In the shoulder drives of a robot arm, this fixed ring joins a torque sensor to the output bearing. The gear turns inside it. 80 a year.

Heights from the sensor's face, mm:
- Sensor: 119 mm centring bore, free to 2 mm deep; twelve M5 screws on a 132 mm circle; 142 mm rim. The bearing must run true to this bore within 0.025.
- Turning inside: 114 mm diameter, up to height 44.
- Crossed roller bearing 70 x 100 x 13, rollers on 84 mm, lower face at height 48.
- A clamp ring, 122 mm outside, presses the bearing's outer ring from above. Its skirt ends at height 57 and must never touch this piece before the bearing is tight. Sixteen M4 screws on a 111 mm circle.
- Outside, a turning part of 124 mm bore starts at height 21.5.
- Load: 360 N m tilting. The gear's torque does not pass through here.

With 114 mm turning inside and 124 mm turning outside, only a thin sleeve fits. I give it a 116 mm bore and a 122 mm outside: a 3 mm wall with 1 mm of air on each side. Tilting at 360 N m puts 360,000 / 32,600 = 11 MPa in it, so 6061-T6 is ample.

Everything is round, so it is turned from tube and drilled in a jig. The lower flange is 142 mm across and 7 mm thick. A short spigot, 0.01 mm smaller than the sensor's bore, centres it.

At the top the wall thickens to 11 mm round the 100 mm bearing seat, which gives the M4 threads their metal. A 3 mm ledge of 92 mm bore carries the outer ring and stays clear of the inner one. The top face stops at height 56.7, 0.3 mm below the clamp ring's skirt, so the screws always nip the bearing first.

The model, in CadQuery:

```python
"""Large gear housing. The sensor's face lies at z = 19, and z runs up toward the bearing."""

import cadquery as cq

PITCH = {3: 0.5, 4: 0.7, 5: 0.8, 6: 1, 8: 1.25, 10: 1.5, 12: 1.75}  # ISO metric coarse
CLEAR = {3: 3.4, 4: 4.5, 5: 5.5, 6: 6.6, 8: 9, 10: 11, 12: 13.5}
CAP_HEAD = {3: 5.5, 4: 7, 5: 8.5, 6: 10, 8: 13, 10: 16, 12: 18}  # ISO 4762
CENTRING = 0.01
NIP = 0.3  # a clamped ring stands this far proud of its seat: the bearing may be 0.12 narrow, and three faces 0.03 off
LEAD = 0.5  # lead-in chamfers


def half_section(points):
    """A turned outline of (diameter, z) corners; a third number chamfers that corner."""
    corners = [cq.Vector(p[0] / 2, p[1]) for p in points]
    outline = []
    for k, (point, here) in enumerate(zip(points, corners)):
        beside = (corners[k - 1], corners[(k + 1) % len(corners)])
        outline += [here + (other - here).normalized() * point[2] for other in beside] if len(point) > 2 else [here]
    return cq.Workplane("XZ").polyline(outline).close()


spline_d, spline_w, screw, cup = 110, 14, 5, 24
roller_d, roller_w, roller_pitch = 100, 13, 84
plate_t, ledge_t, clamp_t, skirt = 8, 3, 4, 4
clamp_count, clamp_screw = 16, (4, 12)
flange_t, sensor_t, recess, foot_t, mount_pcd = 9, 10, 2, 7, 132

z_gear = flange_t + sensor_t
z_spline = z_gear - recess + cup
z_flange = z_spline + spline_w
z_ledge = z_flange + plate_t + 1
z_roller = z_ledge + ledge_t
z_top = z_roller + roller_w
z_head = z_gear + foot_t
case_bore, case_d = spline_d + 6, spline_d + 12
register = case_bore + 3
flange_d = mount_pcd + CAP_HEAD[screw] + 1.5
clamp_pcd = (roller_d + case_d) / 2

top, ledge, low = z_top - skirt - NIP, (roller_d + roller_pitch) // 2, z_gear - recess + 0.3

housing = half_section([
    (case_bore, low),
    (register - CENTRING, low, 0.3),
    (register - CENTRING, z_gear),
    (flange_d, z_gear, LEAD),
    (flange_d, z_head, LEAD),
    (case_d, z_head),
    (case_d, top, LEAD),
    (roller_d, top, LEAD),
    (roller_d, z_roller),
    (ledge, z_roller),
    (ledge, z_ledge),
    (case_bore, z_ledge),
]).revolve(360, (0, 0, 0), (0, 1, 0))

mounting = (
    cq.Workplane("XY", origin=(0, 0, z_gear))
    .polarArray(mount_pcd / 2, 15, 360, 12)
    .circle(CLEAR[screw] / 2)
    .extrude(foot_t)
)
housing = housing.cut(mounting)

# A blind thread: the tap drill goes two pitches further.
thread = clamp_screw[0]
depth = clamp_screw[1] + thread - clamp_t - skirt - NIP + 1.5 * PITCH[thread]
for diameter, deep in ((thread, depth), (round(thread - PITCH[thread], 1), depth + 2 * PITCH[thread])):
    drill = (
        cq.Workplane("XY", origin=(0, 0, top))
        .polarArray(clamp_pcd / 2, 0, 360, clamp_count)
        .circle(diameter / 2)
        .extrude(-deep)
    )
    housing = housing.cut(drill)

result = housing
```
